In a tracked carrier's nose a 22 kg battery, 320 mm wide, must be held down against jolts of 3 g, and the same piece carries the control box. Heights are from the hull's floor and lengths from the battery's front face: the battery's top is at 188 mm, with an 8 mm foam pad, 130 mm across, on it to be squeezed to 5.5; the terminal lugs begin at 177; and the floor has M5 threads at 31 and 141, 180 mm either side of centre. The box stands above the battery on four M3 screws, ±76 mm across and ±72 mm lengthwise from a point at 86; the hull's sides are 388 mm apart, and we build 150 a year.

Four folds in one sheet make a hat that goes over the battery and stands on the floor by two feet. It is 3 mm S235, laser-cut, with the M3 holes tapped for the box.

A 3 g jolt lifts with 22 × 9.81 × 3 = 650 N. It comes through the middle 130 mm of a 322 mm span, which makes 42 Nm with the ends taken as free. A 160 mm wide strap has 240 mm³, so it sees about 174 MPa against a yield of 235. The width also takes the box's screws with 8 mm to the edge, and still ends 11 mm ahead of the terminal lugs.

The legs clear the battery by 1 mm each side. The underside of the top stands 193.5 mm above the floor, which squeezes the foam by the 2.5 mm asked. The feet end 4.5 mm from the hull's sides. Their holes are 6.6 mm for M5 screws, because four folds between them add up their errors.

CAD program (FreeCAD, mm):

```python
"""Battery strap. z is up from the hull's floor; y = 0 is the strap's middle, 86 mm behind the battery's front face."""

import FreeCAD as App
import Part
from FreeCAD import Vector

SHEET = 3
CLEAR = {3: 3.4, 4: 4.5, 5: 5.5, 6: 6.6, 8: 9, 10: 11, 12: 13, 16: 16.5}
PAN_T = 5
BELLY_Z = 104
FLOOR_Z = BELLY_Z + PAN_T
BATTERY = (320, 230, 180)
PAD_T = 5
BATTERY_Z = FLOOR_Z + SHEET + PAD_T
STRAP_L = 160
STRAP_FOOT = 27
STRAP_SCREW = (180, 55)
STRAP_PAD_T = 8
PAD_SQUEEZE = 2.5
STRAP_TOP = BATTERY_Z + BATTERY[2] + STRAP_PAD_T - PAD_SQUEEZE + SHEET
BOX_FEET = (76, 72)


def fold_edges(shape, corners):
    """The edges along y that pass through the given (x, z) corners, on both sides of x = 0."""
    return [
        e
        for e in shape.Edges
        if abs(e.Length - STRAP_L) < 0.01
        and any(abs(abs(e.CenterOfMass.x) - cx) < 0.01 and abs(e.CenterOfMass.z - cz) < 0.01 for cx, cz in corners)
    ]


def holes(position, radius):
    """Four upright drills at (+-x, +-y), longer than the strap is high."""
    return [
        Part.makeCylinder(radius, height + 2, Vector(sx * position[0], sy * position[1], -1))
        for sx in (-1, 1)
        for sy in (-1, 1)
    ]


mid = SHEET / 2
x, height = BATTERY[0] / 2 + 1 + mid, STRAP_TOP - FLOOR_Z
inner, outer, end = x - mid, x + mid, x + STRAP_FOOT
outline = [
    (-end, 0),
    (-inner, 0),
    (-inner, height - SHEET),
    (inner, height - SHEET),
    (inner, 0),
    (end, 0),
    (end, SHEET),
    (outer, SHEET),
    (outer, height),
    (-outer, height),
    (-outer, SHEET),
    (-end, SHEET),
]
points = [Vector(px, -STRAP_L / 2, pz) for px, pz in outline]
section = Part.Face(Part.makePolygon(points + points[:1]))
strap = section.extrude(Vector(0, STRAP_L, 0))

# the inside radius of the folds is one thickness
strap = strap.makeFillet(SHEET, fold_edges(strap, [(outer, SHEET), (inner, height - SHEET)]))
strap = strap.makeFillet(2 * SHEET, fold_edges(strap, [(inner, 0), (outer, height)]))

strap = strap.cut(holes(STRAP_SCREW, CLEAR[6] / 2))  # wide, for the folds between them
strap = strap.cut(holes(BOX_FEET, 3 / 2))  # M3

result = strap
Part.show(result)
```
